A floating plate in a wafer polishing head carries two rubber pieces, and this ring sits between them. Take the plate's top as height 0.

Under the ring, a membrane's rim lies in the plate, with a 3 mm bead at 79 mm radius in the plate's own groove. Outside 82 mm the rubber must be free to rise 1 mm. Over the ring, at height 6, an upper ring clamps a second rubber piece: a 1.2 mm web from 79 mm outward, wanting a 1.0 mm gap, and a 3 mm bead at 79 mm, to be squeezed to 2.4 mm.

The ring is also the plate's lower stop. A fixed ledge, from 90 to 93.5 mm radius, has its top at -0.2 mm, and the plate may drop 1.5 mm onto it with up to 380 N.

Twelve M3 screws pass through at 73.5 mm, eleven of them 30° apart and one at -8° in place of 0°. Inside the ring hangs a fixed valve seat, which reaches out to 66.5 mm radius and down to height 4. The air is clean. Make 400 a year.

The stop sets the main height: a ledge at -0.2 mm and a 1.5 mm drop put the underside of the rim at 1.3 mm. That same step gives the membrane its free room, so the flat clamping face ends at 82 mm and everything outside it is raised 1.3 mm.

The rim reaches 92.5 mm, which overlaps the ledge by 2.5 mm and clears the wall behind it by 1 mm. It is 2 mm thick. Spread round the ledge, 380 N is 0.66 N per millimetre; with 7.3 mm of lever that bends the rim with about 7 MPa.

On top I cut a groove 3.6 mm wide and 2.4 mm deep for the bead, and lower the face outside it by 1 mm for the web. Metal then meets metal inside the bead, so the screws can't overcrush the rubber. The bore, at 68 mm radius, clears the valve seat by 1.5 mm.

It is turned from 6061, drilled with 3.4 mm holes and anodised.

CAD program (OpenSCAD, mm):

```openscad
// Lower clamp.

$fn = 96;
eps = 0.01;

CLEAR_3 = 3.4;
WEB_GAP = 1;
BEAD_W = 3.6;
BEAD_DEPTH = 2.4;
LOWER_T = 6;
PLATE_CLAMP_R = [68, 84];
STOP_RIM_R = 92.5;
STOP_RIM_T = 2;
FREE_FLAP_R = 82;
FREE_FLAP_H = 1.3;
PLATE_SCREWS = keyed_circle(73.5, 12);
HANGER_BEAD_R = 79;

// (r, z) corners; the third number is that corner's radius
LOWER_CLAMP = [
    [PLATE_CLAMP_R[0], 0, 0],
    [FREE_FLAP_R, 0, 0.6],
    [FREE_FLAP_R, FREE_FLAP_H, 0.5],
    [STOP_RIM_R, FREE_FLAP_H, 0],
    [STOP_RIM_R, FREE_FLAP_H + STOP_RIM_T, 0.5],
    [PLATE_CLAMP_R[1], FREE_FLAP_H + STOP_RIM_T, 0.5],
    [PLATE_CLAMP_R[1], LOWER_T - WEB_GAP, 0.8],
    [HANGER_BEAD_R, LOWER_T - WEB_GAP, 0],
    [HANGER_BEAD_R, LOWER_T, 0],
    [PLATE_CLAMP_R[0], LOWER_T, 0]
];

function polar(r, angle) = [r * cos(angle), r * sin(angle)];

// A bolt circle with one hole 8 degrees out of step, so that its pieces fit one way only.
function keyed_circle(r, n) =
    [polar(r, -8), for (k = [1 : n - 1]) polar(r, 360 * k / n)];

function xy(p) = [p[0], p[1]];
function unit(v) = v / norm(v);

// The arc that rounds a square corner c between its neighbours a and b
function arc(a, c, b, steps = 12) =
    let (r = c[2], u = unit(xy(a) - xy(c)), v = unit(xy(b) - xy(c)))
    [for (i = [0 : steps])
        let (t = 90 * i / steps)
        xy(c) + r * (u * (1 - sin(t)) + v * (1 - cos(t)))];

// A closed outline through square corners, each with its own radius
function bent_line(corners) =
    let (n = len(corners))
    [for (i = [0 : n - 1])
        let (c = corners[i])
        each c[2] > 0
            ? arc(corners[(i + n - 1) % n], c, corners[(i + 1) % n])
            : [xy(c)]];

// Section of a groove cut down from height z
module groove(r, width, z, depth) {
    translate([r - width / 2, z - depth])
        square([width, depth + eps]);
}

// Holes from height z upward
module holes(points, d, z, depth) {
    for (p = points)
        translate([p[0], p[1], z - eps])
            cylinder(d = d, h = depth + 2 * eps);
}

// Clamps the membrane's rim; the ring's own rim is the plate's down stop
module clamp() {
    difference() {
        rotate_extrude($fn = 360)
            difference() {
                polygon(bent_line(LOWER_CLAMP));
                groove(HANGER_BEAD_R, BEAD_W, LOWER_T, BEAD_DEPTH);
            }
        holes(PLATE_SCREWS, CLEAR_3, 0, LOWER_T);
    }
}

clamp();
```
